The upper half of a robot's corner post is a sleeve that shields a spinning brush and takes the knock when the robot drives into a window frame. It is glued at z 46.5 on a spigot 26.05 across and 3 high; the glass is at z 75.5. Inside, on the same axis, a brush 24.4 across has its top at z 69 and rises 4 mm to spin, and a felt ring 25.8 across sits at z 63 to 67. A pinion 13 mm across, on an axis at x 17, must reach in between z 47 and 51. Outside, the sleeve moves in a round-ended chassis socket of 15.46 radius, whose wall from z 51.5 to 68 stops it with up to 100 N on one post. It gets wet, and 800,000 are needed a year.

At worst, a knock squeezes the sleeve between frame and socket, so ring bending sets the wall. With 1.9 mm at a mean radius of 14 mm, bearing over 16.5 mm of height, 100 N gives 0.318 × 100 × 14 / (16.5 × 1.9² / 6) = 45 MPa. Moulded PC-ABS yields at about 50, so this just holds, and only when one post takes the whole push.

The outside is 30 mm at the seam. The bore starts at 26.2 to fit the spigot and narrows by 0.6° a side to 25.7 at the brush, which leaves it over 0.6 mm all round. Outside and bore taper alike, so the wall stays even.

The pinion enters through a window 15 mm wide, from the seam up to z 52. It is open at the seam and its edges lean 3°, so the mould's core can form it without a slide. The top edge at z 72 is rounded by 0.4 mm.

The model, in CadQuery:

```python
"""Post sleeve."""

import math
import cadquery as cq

FINE = 0.6
SHUT_DRAFT = 3
POST_D = 30
POST_SEAM = 46.5
POST_Z1 = 72
SLEEVE_BORE = 26.2

lead = 0.3
narrowing = (POST_Z1 - POST_SEAM) * math.tan(math.radians(FINE))

window = (
    cq.Workplane("XY", origin=(0, 0, POST_SEAM))
    .center((8 + POST_D / 2 + 1) / 2, 0)
    .rect(POST_D / 2 + 1 - 8, 15)
    .extrude(52 - POST_SEAM, taper=SHUT_DRAFT)
)

sleeve = (
    cq.Workplane("XZ")
    .polyline([
        (SLEEVE_BORE / 2 + lead, POST_SEAM),
        (POST_D / 2, POST_SEAM),
        (POST_D / 2 - narrowing, POST_Z1),
        (SLEEVE_BORE / 2 - narrowing, POST_Z1),
        (SLEEVE_BORE / 2, POST_SEAM + lead),
    ])
    .close()
    .revolve(360, (0, 0, 0), (0, 1, 0))
    .faces(">Z")
    .edges(cq.selectors.RadiusNthSelector(-1))
    .fillet(0.4)
    .cut(window)  # lets the pinion in
)

result = sleeve
```
